- Job: the lower half of a split clamp that holds the fixed shaft of a wheel-hub motor under a delivery robot.
- Datum: the shaft's axis, which is level.
- Shaft: 17 mm round with an upper and a lower flat, 15 mm apart. The flats run 42 mm from the shaft's end to a shoulder.
- Upper half: 44 by 44 mm, with its underside 2 mm above the axis. Its vee bears on the shaft's round flanks, clear of the upper flat. Four M6 screws come down through it, 14 mm either way from its middle. Their tips end 10.5 mm below the axis.
- Loads: 15 N m of motor torque either way. The wheel also pushes up with as much as 375 N on sills, 68 mm beyond the shoulder.
- Room: 30 mm below the axis.
- Indoors, with floor dirt and damp.
- 3,000 a year.

The torque decides this part. The shaft's lower flat is 8 mm wide, so 15 N m tries to roll it over an edge 4 mm from the middle. That takes 15,000/4 = 3,750 N of clamping. The wheel adds 375 × 68/42 = 610 N. Off centre, they put up to 1.6 kN on one screw, easy for M6 with 10.5 mm of thread in aluminium.

The groove's floor is flat and lies 7.5 mm below the axis, so it presses on the flat. Its 17.4 mm width clears the round flanks and leaves centring to the upper half. The cap ends at axis height. The 2 mm gap to the upper half stays open, so the screws always squeeze the shaft.

Under the groove 14 mm remain. Tightened to 6 N m, the screws pull with about 5 kN each, well over the 1.6 kN. As the gap stays open, all 20 kN bend the web over the 28 mm between screws: 20,000 × 28/4 = 140,000 N mm, on a section of 44 × 14²/6 = 1,437 mm³. That makes about 97 MPa, where 6061-T6 yields at 240 MPa or more.

The section is constant, so the cap is sawn from an extruded 6061-T6 profile, 44 mm long. Only the four threads are added, right through, in a drilling jig.

The part in OpenSCAD (millimetres):

```openscad
// Clamp cap. The floor of its groove presses on the shaft's lower flat, and takes the motor's torque. Its underside lies on z = 0, and the shaft's axis runs along x at z = 21.5.

$fn = 96;

SHAFT_D = 17;
SHAFT_FLATS = 15;
CLAMP = [44, 44];
CLAMP_HOLES = 28;
CAP_WEB = 14;
SIDES = [-1, 1];
CAP_H = CAP_WEB + SHAFT_FLATS / 2;
width = SHAFT_D + 0.4;
hole = 6;
round_r = 1;
eps = 0.01;

module four(x, y) {
    for (sx = SIDES, sy = SIDES)
        translate([sx * x, sy * y, 0])
            children();
}

module section() {
    offset(r = round_r)
        offset(r = -2 * round_r)
            offset(delta = round_r)
                difference() {
                    translate([-CLAMP[1] / 2, 0])
                        square([CLAMP[1], CAP_H]);
                    translate([-width / 2, CAP_WEB])
                        square([width, CAP_H - CAP_WEB + eps]);
                }
}

difference() {
    rotate([90, 0, 90])
        linear_extrude(height = CLAMP[0], center = true)
            section();
    four(CLAMP_HOLES / 2, CLAMP_HOLES / 2)
        translate([0, 0, -eps])
            cylinder(d = hole, h = CAP_H + 2 * eps);
}
```
